An air manifold made of thin square tube needs strong threaded ports for hand valves and a gauge fitting. One of these goes in each port.

- The tube is 30 x 30 mm with a 4 mm wall and 5 mm corner radii, so its flat face is 20 mm wide. The clear height inside is 22 mm.
- Each port is an 18 mm hole in the middle of a face.
- The fittings have R1/4 taper threads that reach below the tube's face, the valves' by 8 mm and the gauge fitting's by 7 mm. They are tightened until they point the right way.
- The valves are turned by hand daily and hold a vacuum of up to 0.85 bar.
- Air must still pass along the tube below the port.
- 1,100 are needed each year.

The tube's own 4 mm wall would give only three threads of 1.337 mm pitch, too few for a taper fitting that wedges as it tightens. A turned S235 socket, welded in, gives a 10 mm length and about seven threads, G1/4.

Most of that length is sunk into the tube, 8.5 mm from the face, so the valves stand low. It projects 4.5 mm into the 22 mm passage and leaves 17.5 mm free below.

The body is 17.8 mm in diameter, an easy fit in the 18 mm hole, with a chamfer to find it. That leaves 2.3 mm of wall round the thread. A rim 20 mm across and 1.5 mm high rests on the tube's flat, sets the depth and takes the airtight weld. Everything is turned, tapped and parted from bar in one clamping.

The model, in OpenSCAD:

```openscad
// Valve socket. Weld socket, G1/4.

$fn = 96;

G14_D = 13.16;
SOCKET_D = 17.8;
SOCKET_L = 8.5;
SOCKET_RIM = [20, 1.5];  // diameter, height
CHAMFER = 0.5;

rotate_extrude()
    polygon([
        [G14_D / 2, -SOCKET_L],
        [SOCKET_D / 2 - CHAMFER, -SOCKET_L],
        [SOCKET_D / 2, -SOCKET_L + CHAMFER],
        [SOCKET_D / 2, 0],
        [SOCKET_RIM[0] / 2, 0],
        [SOCKET_RIM[0] / 2, SOCKET_RIM[1]],
        [G14_D / 2, SOCKET_RIM[1]]
    ]);
```
